On the left of a quadcopter's body this panel fills the gap between two arms and leads outside air to the electronics. The datum is the craft's centre at the upper plate's top, x forward, y left, z up. Two plates with edges at y = 65 lie at z = 0 to -1.5 and -30 to -31.5; the arms leave the gap free for 46 mm each way from x = 0. Screws of 3 mm pass the upper plate at (±31, 61) and the lower at (31, 61). A separate louvre, 32 mm long, sits at x = 28.2, y = 77.7, z = 5, facing up and 33° forward; its spigot is 28.5 x 19.3 mm and 1.5 mm deep. Propellers sweep 127 mm round (±166, 166). Rain that enters must run inward to drains in the lower plate. It sees sun and handling loads, and 3,000 a year are needed.

Air has to come in from above and ahead and enter between the plates, so wall and duct are one ASA moulding with slides. ASA stands the sun, and one piece has no joint to leak.

The wall is 1.8 mm thick and 91.2 mm long, 0.2 mm outside the plates. The duct has 1.6 mm walls in its lower part; in the rising part they thin from 1.9 mm at the foot to 1.4 mm at the mouth, and where that part lies against the panel's wall the two together are 2.5 to 3 mm thick. The duct reaches out to y = 89, outside the blade circles. It starts at the tilted mouth, where the louvre's spigot fits inside, then drops and turns rearward. Its lower part is open to the body along the inner side, so air and any rain pass inward. Rounded outer corners and draft let the slides pull.

Three bosses, 6 mm square, reach in against the plates: two under the upper one and one on the lower. Their 2.5 mm holes for thread-forming screws are drilled after moulding, because they lie across the direction of pull.

The model, in CadQuery:

```python
"""Side panel left."""

import math
import cadquery as cq

DRAFT = 0.7
PLAY = 0.2  # between a moulding and its neighbour
PILOT = 2.5  # for 3 mm thread-forming screws
PLATE_T, ROOM = 1.5, 28.5
CEILING = -PLATE_T
FLOOR = CEILING - ROOM
BELLY = FLOOR - PLATE_T
PLATE_HALF = 65
WALL = 1.6
SHELL_FILLET = WALL / 2  # inside corners
PANEL_Y, PANEL_T, PANEL_HALF, PANEL_RIM = PLATE_HALF + PLAY, 1.8, 45.6, 0.3
PANEL_SCREW, PANEL_TAB_X, PANEL_BOSS = (31, 61), 15, (6, 6)
DUCT = [((-42, -6.5), (-42, -30.6), 75.8, 7.5, 3), ((-28, -6.5), (-28, -29), 80, 9, 4.5), ((-15, -6.5), (-13, -28.2), 84.3, 9.5, 7),
        ((-5, -6.3), (2, -28.8), 87.3, 9, 9), ((-0.8, -4.7), (15, -27.2), 88.6, 7.5, 10), ((1.6, -2), (24, -22), 89, 6.5, 9)]
DUCT_BACK, DUCT_END, DUCT_OUT, DUCT_CORNER = 66.3, -39, 89, 6
MOUTH, MOUTH_TILT, MOUTH_L = (28.2, 5), 33, 32


def skin(wires, ruled=False):
    return cq.Workplane(obj=cq.Solid.makeLoft(wires, ruled))


def round_corners(wire, radius, chosen=lambda corner: True):
    """A flat outline with its chosen corners rounded."""
    return wire.fillet2D(radius, [corner for corner in wire.Vertices() if chosen(corner)])


def prism(points, plane, depth):
    """A polygon drawn on a plane, standing out by depth on both sides."""
    return cq.Workplane(plane).workplane(offset=-depth).polyline(points).close().extrude(2 * depth)


def mouth_plane():
    """On the left duct's mouth: x down its slope, z out of it."""
    c, s = math.cos(math.radians(MOUTH_TILT)), math.sin(math.radians(MOUTH_TILT))
    return cq.Plane(origin=(MOUTH[0], 0, MOUTH[1]), xDir=(c, 0, -s), normal=(s, 0, c))


def mouth_row(lift=0.0):
    top, bottom = (mouth_plane().toWorldCoords((way * MOUTH_L / 2, 0, lift)) for way in (-1, 1))
    return (top.x, top.z), (bottom.x, bottom.z), DUCT_OUT, DUCT_CORNER, DUCT_CORNER


def d_section(top, bottom, out, r_top, r_bottom, wall=0.0, back=DUCT_BACK):
    """A duct's section: flat against the body, with two round outer corners and draft between."""
    a, b = cq.Vector(top[0], 0, top[1]), cq.Vector(bottom[0], 0, bottom[1])
    along, lean, bulge = (b - a).normalized(), math.tan(math.radians(1.2)), 1 - math.sqrt(0.5)
    corners = []
    for end, way, r in ((a, 1, r_top - wall), (b, -1, r_bottom - wall)):
        y, s = out - wall, wall + (out - wall - r - DUCT_BACK) * lean
        corners.append([end + along * (way * u) + cq.Vector(0, v, 0) for u, v in (
            (wall + (back - DUCT_BACK) * lean, back), (s, y - r), (s + r * bulge, y - r * bulge), (s + r, y))])
    p, q = corners
    return cq.Wire.assembleEdges([
        cq.Edge.makeLine(p[0], p[1]), cq.Edge.makeThreePointArc(*p[1:]), cq.Edge.makeLine(p[3], q[3]),
        cq.Edge.makeThreePointArc(*q[:0:-1]), cq.Edge.makeLine(q[1], q[0]), cq.Edge.makeLine(q[0], p[0])])


def behind_duct(wall):
    return prism([(DUCT_END + wall - 1.5, 56), (DUCT_END + wall + 1.5, 92), (-60, 92), (-60, 56)], "XY", 50)


def duct_room():
    """The lower duct's inside, open to the body."""
    top, bottom = (cq.Vector(x, 0, z) for x, z in DUCT[-1][:2])
    ahead = prism([(59, 0.05), (92, -0.45), (92, 5), (59, 5)], cq.Plane(origin=top, xDir=(0, 1, 0), normal=bottom - top), 50)
    room = skin([d_section(*row, WALL, 60) for row in DUCT]).cut(behind_duct(WALL)).cut(ahead)
    return room.faces("<X").edges("not <Y").fillet(SHELL_FILLET)


def duct_throat():
    """The rising duct's inside, from the lower duct's front end to the mouth."""
    top, bottom, *rest = DUCT[-1]
    foot = d_section((top[0] - 0.4, top[1] - 0.5), (bottom[0] - 0.4, bottom[1] - 0.5), *rest, WALL + 0.35, DUCT_BACK + WALL + 0.35)
    mouth = d_section(*mouth_row(0.2), WALL - 0.2, DUCT_BACK + WALL - 0.2)
    return skin([round_corners(wire, SHELL_FILLET, lambda corner: corner.Y < DUCT_BACK + 2 * WALL) for wire in (foot, mouth)], ruled=True)


PANEL_BOSSES = [(-PANEL_SCREW[0], CEILING, 1), (PANEL_SCREW[0], CEILING, 1), (PANEL_SCREW[0], FLOOR, -1)]


def side_panel_blank():
    """The left one as moulded, before its screw holes are drilled."""
    wide, deep = PANEL_BOSS
    panel = (
        cq.Workplane("XZ", origin=(0, PANEL_Y, (BELLY + PANEL_RIM) / 2))
        .rect(2 * PANEL_HALF, PANEL_RIM - BELLY)
        .extrude(-PANEL_T)
        .edges("|Y")
        .fillet(0.5)
    )
    # The duct, blended into the wall but for the mouth, where the louvre sits
    panel = panel.union(skin([d_section(*row) for row in DUCT]).cut(behind_duct(0)))
    panel = panel.union(skin([d_section(*DUCT[-1]), d_section(*mouth_row())], ruled=True))
    panel = (
        panel.faces("|Y")
        .filter(lambda face: abs(face.Center().y - PANEL_Y - PANEL_T) < 0.01)
        .edges()
        .filter(lambda edge: abs(edge.positionAt(0.5).x) < PANEL_HALF - 1
                and BELLY + 0.1 < edge.positionAt(0.5).z < DUCT[-1][0][1])
        .fillet(SHELL_FILLET)
    )
    # Edge strips beside the arms, and the tab under the duct
    for way, top in ((1, -3.8), (-1, PANEL_RIM - 1)):
        panel = panel.union(
            cq.Workplane(origin=(way * (PANEL_HALF - 2), PANEL_Y + PANEL_T, BELLY + 1))
            .box(3, 0.6, top - BELLY - 1, centered=(True, False, False))
        )
    panel = panel.union(
        cq.Workplane("XZ", origin=(PANEL_TAB_X, PANEL_Y + 0.5, BELLY + 2.3))
        .rect(6.4, 8)
        .extrude(-3)
        .edges("|Y")
        .fillet(0.6)
    )
    panel = panel.cut(duct_room()).cut(duct_throat())
    # Screw bosses against the plates
    for x, z, way in PANEL_BOSSES:
        panel = panel.union(
            cq.Workplane("XZ", origin=(x, PANEL_Y + 0.5, z - way * deep / 2))
            .rect(wide, deep - 0.06)
            .extrude(PANEL_Y + 0.5 - PANEL_SCREW[1] + wide / 2 + 0.2, taper=DRAFT)
        )
        panel = panel.union(cq.Workplane(origin=(x, PANEL_SCREW[1], z)).circle(wide / 2 - 0.3).extrude(-way))
    return panel


def make_side_panel_left():
    holes = (
        cq.Workplane()
        .pushPoints([(x, PANEL_SCREW[1], z - way * PANEL_BOSS[1] / 2) for x, z, way in PANEL_BOSSES])
        .cylinder(PANEL_BOSS[1], PILOT / 2)
    )
    return side_panel_blank().cut(holes)


result = make_side_panel_left()
```
